Design the insulating body that carries two meter terminals on the outer wall of a taped ring. The datum is the ring's axis, at mid-height.

1. The wall is a cylinder of 34.7 mm radius, straight for 38 mm of height.
2. Two glass-tape bands, 6 mm wide, pass through the ring and can hold the body down 16.3 mm each side of its middle.
3. The terminals are 10 x 1 mm brass strips, 22 mm apart and pressed in from behind. Their screw holes lie 49.5 mm from the axis, with 9.2 mm flanges.
4. Half of each strip's root (the upper half on one strip, the lower half on the other) is bent inward, its front face 36.5 mm from the axis, and must bear a pull. The other half runs straight to 34.1 mm.
5. Each terminal may see 50 N outward, inward or down, both at once. Epoxy fills the strips' slots and beds the body on the wall.
6. Two soldered 2 mm leads need slack room inside.
7. V-0; 30,000 a year.

A 100 N pull must go into the bands, so the body grows a foot at each end: about 6 mm wide round the ring, 37 mm high and 1.9 mm thick at the middle. The crown makes a taut band press along the whole foot. Each foot tip takes 28 N at 12 mm from the body, which gives 28 x 12 / 3.2 mm³ = 105 MPa. PBT with 30% glass bears about 190 MPa in bending and is available as V-0.

A downward pull on both terminals is harder on the feet, as it tips the body about its lower edge. The screw holes lie 19 mm out from the wall under the feet, and the upper foot tips 25 mm above that edge, so each of these tips takes 100 x 19 / 25 / 2 = 38 N outward, or 43 N square to the wall. That gives 43 x 12 / 3.2 mm³ = 161 MPa, still under 190 MPa. The epoxy keeps the body from sliding down and the strips from being pushed in: 50 N on about 100 mm² of strip is 0.5 MPa.

The body is 26.5 x 13 mm, with its face 41.5 mm from the axis, 3.4 mm clear of the flanges. Behind a 1.4 mm front wall it is hollow for the leads. A 1.2 mm rib beside each slot is cut back to 5 mm over half its width, where the bent root bears.

Slots, hollow and outside all draw along the terminals with 0.5° of draft, so a two-plate mould makes it without slides. The upper wall has a 2 mm notch.

The part in CadQuery (millimetres):

```python
"""Terminal block."""

from math import radians, tan
import cadquery as cq

draft = 0.5
core_id = 39
core_od = 64.5
core_h = 39
cup_wall = 0.8
cup_play = 0.4
winding_t = 0.8
mean_r, core_build = (core_od + core_id) / 4, (core_od - core_id) / 2
cup_w, cup_h = core_build + 2 * (cup_play + cup_wall), core_h + 2 * cup_wall  # over both cups
winding_r = mean_r + cup_w / 2 + winding_t
winding_top = cup_h / 2 + winding_t
film_ply = 0.05
pvc_ply = 0.13
film_t = 4 * film_ply  # polyester, twice round, half lapped
seat_t = 2 * pvc_ply
seat_r = winding_r + film_t + seat_t
block_reach, block_l, block_h, block_edge = 41.5, 26.5, 13, 0.3  # reach: from the ring's axis to its face
notch_x, notch_y, notch_w = 3.2, -6.7, 2
face_t, rib_t, rib_depth, slot_play = 1.4, 1.2, 5, 0.1
foot_y, foot_w, foot_h, foot_t, foot_root = 16.3, 5.2, 37, 1.9, 0.4
tab_pitch = 22
tab_w = 10
tab_t = 1
bend_r = 1
slot_t, slot_w, widening = tab_t + 2 * slot_play, tab_w + 2 * slot_play, tan(radians(draft))


def drafted(width, height, x=0, y=0, z=0):
    """A sharp-cornered block, width by height at x and widening toward +x by the draft."""
    length = block_reach / 2
    growth = 2 * length * widening
    wide_end = cq.Plane(origin=(x + length, y, z), xDir=(0, 1, 0), normal=(-1, 0, 0))
    return cq.Workplane(wide_end).rect(width + growth, height + growth).extrude(length, taper=draft)


def crowned_ring():
    """The outside of the taped ring, its wall crowned by the thickness of the feet."""
    wall_r = seat_r + foot_t / 3
    top = winding_top + film_t + seat_t
    return (
        cq.Workplane("XZ", origin=(block_reach, 0, 0))
        .moveTo(0, -top)
        .lineTo(wall_r, -top)
        .threePointArc((seat_r + foot_t, 0), (wall_r, top))
        .lineTo(0, top)
        .close()
        .revolve(360, (0, 0, 0), (0, 1, 0))
    )


def block_body():
    """The block's outside: its face on x = 0; toward +x its concave back and its two feet."""
    feet = (
        cq.Sketch()
        .rect(2 * foot_y, block_h)
        .push([(-foot_y, 0), (foot_y, 0)])
        .rect(foot_w, foot_h)
        .reset()
        .clean()
        .vertices()
        .fillet(foot_root)
        .reset()
    )
    seat = cq.Workplane("XY", origin=(block_reach, 0, 0)).cylinder(cup_h, seat_r)
    return (
        cq.Workplane("YZ")
        .placeSketch(feet)
        .extrude(block_reach / 2, taper=-draft)
        .intersect(crowned_ring())
        .union(drafted(block_l, block_h))
        .cut(seat)
        .faces("<X")
        .edges()
        .fillet(block_edge)
    )


# Slots into which the tabs are pressed from behind
slots = drafted(slot_t, slot_w, y=-tab_pitch / 2).union(drafted(slot_t, slot_w, y=tab_pitch / 2))

# Room for the joints and the slack of the leads, and a way through each rib for the lug
room = drafted(tab_pitch - slot_t - 2 * rib_t, slot_w + 2 * face_t * widening, x=face_t)
way_w, way_h = tab_pitch / 2, slot_w / 2 + rib_depth * widening
lug_way = drafted(way_w, way_h, x=rib_depth, y=way_w / 2, z=way_h / 2)

# Notch in the upper wall
notch = drafted(notch_w, block_h / 2, x=notch_x, y=notch_y, z=block_h / 2)

block = (
    block_body()
    .cut(slots)
    .cut(room)
    .cut(lug_way)
    .cut(lug_way.rotate((0, 0, 0), (1, 0, 0), 180))
    .cut(notch)
)

# Seats for the bends of the lugs
block = block.faces("|X").faces(">X").edges("<Y or >Y").fillet(bend_r - slot_play)

result = block
```
